- Insulates one side of a motor coil from its steel tooth.
- Steel, measured from the stator's axis with the tooth along x: shoe face at 11.1 mm, yoke face at 15.7 mm, tooth flank 1.6 mm off the centreline, inside corners R0.25. The stack is 37.8 mm long.
- At both ends the coil passes onto plastic end caps; stack length varies a little.
- The coil is wound after this piece is in place. Its open side lies along the plane 15° from the tooth's centreline.
- A second film, fixed at the yoke, later covers that open side. The two must overlap at yoke and shoe so that no gap leads to the wire.
- 200 V class supply, about 112 °C, then potted in epoxy.
- 1.2 million a year.

Every tenth of a millimetre here is taken from the copper, so the insulation is a film and not a moulded wall. Adhesive polyester, 0.125 mm thick, withstands about 6 kV and is good for 130 °C. It is die cut flat and folds into the slot as a blade presses it home.

Three legs cover shoe, tooth flank and yoke. A lip of 1.3 mm stays open during winding and is then folded over the coil, where the second film can lap it. The yoke leg gives that film's foot a surface to stick to, and stops short of the plane between the teeth.

The piece runs 1.5 mm past the stack at each end, 40.8 mm in all. It therefore always lies on the end caps, whatever the stack's exact length, and no steel edge meets the wire.

The model, in FreeCAD:

```python
"""Slot liner. Adhesive film on shoe, tooth and yoke, with a lip over the coil and cuffs that lie on the insulators."""

import math
import FreeCAD as App
import Part
from FreeCAD import Vector

TEETH = 12
SHEETS = 108
SHEET_T = 0.35
TOOTH_W = 3.2
SLOT_FROM = 11.1
SLOT_TO = 15.7
SLOT_R = 0.25
LINER_T, LINER_CUFF, SLOT_PLAY = 0.125, 1.5, 0.06  # 6 kV film; the play lies between two wrapped coils
LINER_LIP = 1.3
STACK_L = SHEETS * SHEET_T


def tan(degrees):
    return math.tan(math.radians(degrees))


def outline(points):
    """A polygon, extruded over the stack and both cuffs."""
    height = STACK_L / 2 + LINER_CUFF
    corners = [Vector(x, y, -height) for x, y in points]
    face = Part.Face(Part.makePolygon(corners + corners[:1]))
    return face.extrude(Vector(0, 0, 2 * height))


def slot_side(x, inset=0):
    """A point on the flank of a wrapped coil, or so far inside it."""
    return x, x * tan(180 / TEETH) - (SLOT_PLAY / 2 + inset) / math.cos(math.pi / TEETH)


def slot_outline(inset=0, side=0):
    """Half a slot, beside the tooth, or a line so far inside it; side moves the edge at the coil further in."""
    inner, outer, flank = SLOT_FROM + inset, SLOT_TO - inset, TOOTH_W / 2 + inset
    slot = outline([(inner, flank), (outer, flank), slot_side(outer, inset + side), slot_side(inner, inset + side)])
    upright = [e for e in slot.Edges if e.BoundBox.ZLength > STACK_L]
    return slot.makeFillet(SLOT_R - inset, upright)


def side_band(start, end, inset):
    """A strip along the flank of a wrapped coil, which reaches so far in."""
    return outline([slot_side(start, inset), slot_side(end, inset), slot_side(end, -1), slot_side(start, -1)])


liner = slot_outline(side=LINER_T)
liner = liner.cut(slot_outline(LINER_T, side=LINER_T))
liner = liner.cut(side_band(SLOT_FROM + LINER_LIP, SLOT_TO + 1, 4 * LINER_T))

result = liner.removeSplitter()
Part.show(result)
```
